Datum: the pivot, point toward +x, edge toward -y. This is the main blade of a pocket tool, opened by one thumb and locked.

- Blade reaches 60 to 75 mm beyond the handle, whose front lies 6.4 mm from the pivot.
- Pivot post Ø4.97; the gap of 3.5 mm also holds two 0.5 mm washers.
- Swings 180°. Open, it meets a fixed stop whose end is at x = 2.5, y = 6.6 to 7.6.
- A spring leaf in the handle then rises behind the tang, 0.7 mm past the blade's handle-side face (the +z face), its end at x = -4.10, y = -2.8 to -5.
- Shut, a Ø1.5 ball in that leaf presses at (6.9, 2.5) and should draw the blade home.
- Shut, a steel flange lies 7.8 mm below the pivot at x = 8; the edge must not touch it.
- The thumb reaches the shut blade from x = 10 to 28, above y = 1.
- 50 N on the back, 40 mm out, must not fold it.
- Food, sweat, rain. 300,000 a year.

The point lies 72.5 mm from the pivot, which gives 66 mm beyond the handle. The blade is blanked from 2.5 mm 420 stainless, the thickness left between the washers, and hardened to 55 HRC before grinding.

Each side has two grinds. A 7° bevel thins the blade to 0.5 mm over about 8 mm of its depth, for easy slicing. An 18° bevel then forms the edge, which leaves it enough metal to last.

A blunt kick beside the tang reaches y = -7.8 and lands on the flange. The edge, at y = -6.8, stays about 1 mm clear.

Holding the blade open takes two faces: a shoulder at x = 2.5 against the stop, and a heel at x = -4 with an 8° ramp that the leaf wedges under. The ramp takes up play as the parts wear. The dimple is turned 1.5° from the ball's place, so the ball pulls the blade shut. A through slot, 16.7 mm long, takes the thumb.

CAD program (FreeCAD, mm):

```python
"""Knife."""

import FreeCAD as App
import Part
from FreeCAD import Vector
from math import copysign, cos, radians, sin, tan

THROUGH = 18  # length of a cut that runs right through
FRONT_Y = 8.1
BORE = 5
HEEL, HEEL_RAMP = 4, 8  # the lock leaf wedges under this ramp on the blade, and takes up 0.1 of play and wear
BALL_X = 6.9
BALL_Y = 10.6
BALL_SEAT, DIMPLE_DEPTH, DIMPLE_LEAD = 1.4, 0.6, 1.5  # the blade's dimple is 1.5 degrees off the ball, which so pulls it shut
STOP_FRONT = -2.5
BLADE_T, BLADE_TANG_R, BLADE_SHOULDER, KNIFE_SWING = 2.5, 5.9, 7.6, 180
BLADE_NECK = [(-STOP_FRONT, BLADE_SHOULDER, 0.2), (-STOP_FRONT, 5.5, 0.5), (0, 5.5), (0, -5.8)]
KNIFE_EDGE, KNIFE_GRINDS = [(10, -6.8), (55, -6.8, 70), (72.5, 0.5)], [(0.5, 7), (0.04, 18)]  # land and angle of each grind
KNIFE_OUTLINE = [(6, -5.8, 1), (7, -7.8, 1), (9.5, -7.8, 0.5), *KNIFE_EDGE, (42, 6.4, 120), (16, 8, 100)]
KNIFE_SLOT = [(10.3, 2.1, 1.5), (19, 1.9, 40), (27, 2.6, 1.1), (27, 4.8, 1.1), (18, 5.8, 40), (10.3, 5.5, 1.5)]
KNIFE_BEVELS = [(KNIFE_EDGE, (BLADE_T + side * land) / 2, side * angle) for land, angle in KNIFE_GRINDS for side in (1, -1)]


def bend(before, corner, after):
    """The points of a corner: one if it is sharp, or the start, middle and end of its arc."""
    spot = Vector(*corner[:2])
    if len(corner) < 3:
        return [spot]
    radius = corner[2]
    back = (Vector(*before[:2]) - spot).normalize()
    ahead = (Vector(*after[:2]) - spot).normalize()
    half = back.getAngle(ahead) / 2
    reach = radius / tan(half)
    middle = spot + (back + ahead).normalize() * (radius / sin(half) - radius)
    return [spot + back * reach, middle, spot + ahead * reach]


def line(corners, close=False):
    if close:
        ring = [*corners, *corners[:2]]
        bends = [bend(*three) for three in zip(ring, ring[1:], ring[2:])]
        start = bends[-1][-1]
    else:
        bends = [bend(*three) for three in zip(corners, corners[1:], corners[2:])]
        bends.append([Vector(*corners[-1][:2])])
        start = Vector(*corners[0][:2])
    edges = []
    for first, *arc in bends:
        edges.append(Part.makeLine(start, first))
        start = first
        if arc:
            edges.append(Part.Arc(first, *arc).toShape())
            start = arc[-1]
    return Part.Wire(edges)


def plate(corners):
    return Part.Face(line(corners, close=True)).extrude(Vector(0, 0, BLADE_T))


def along(corners, profile):
    """A profile (to the left, up) swept along a line of corners."""
    start = Vector(*corners[0][:2])
    way = Vector(*corners[1][:2]) - start
    left = Vector(-way.y, way.x, 0).normalize()
    points = [start + left * aside + Vector(0, 0, up) for aside, up in profile]
    section = Part.makePolygon([*points, points[0]])
    return line(corners).makePipeShell([section], True, False, 1)


def bevel(edge, z, angle, past=0.5):
    """The wedge that the grinding wheel takes off."""
    run, rise = THROUGH * cos(radians(angle)), THROUGH * sin(radians(angle))
    return along(edge, [(-past, z - past * rise / run), (run, z + rise), (-past, z + copysign(THROUGH, angle))])


# Blank with its bore and bevels
knife = Part.makeCylinder(BLADE_TANG_R, BLADE_T)
knife = knife.fuse(plate(BLADE_NECK + KNIFE_OUTLINE)).removeSplitter()
knife = knife.cut(Part.makeCylinder(BORE / 2, BLADE_T))
for each in KNIFE_BEVELS:
    knife = knife.cut(bevel(*each))

knife = knife.cut(plate(KNIFE_SLOT))

# The ramp behind the blade
ramp = Part.makeBox(THROUGH, THROUGH, THROUGH, Vector(-THROUGH, -THROUGH / 2, -THROUGH / 2))
ramp = ramp.rotated(Vector(0, 0, 0), Vector(0, 1, 0), HEEL_RAMP).translated(Vector(-HEEL, 0, BLADE_T))
knife = knife.cut(ramp)

# On the face that lies on the lock leaf: where the ball rests when the blade is shut
dimple = Part.makeCylinder(
    BALL_SEAT / 2, DIMPLE_DEPTH, Vector(BALL_X, BALL_Y - FRONT_Y, BLADE_T - DIMPLE_DEPTH)
).rotated(Vector(0, 0, 0), Vector(0, 0, 1), KNIFE_SWING - 180 + DIMPLE_LEAD)

result = knife.cut(dimple).removeSplitter()
Part.show(result)
```
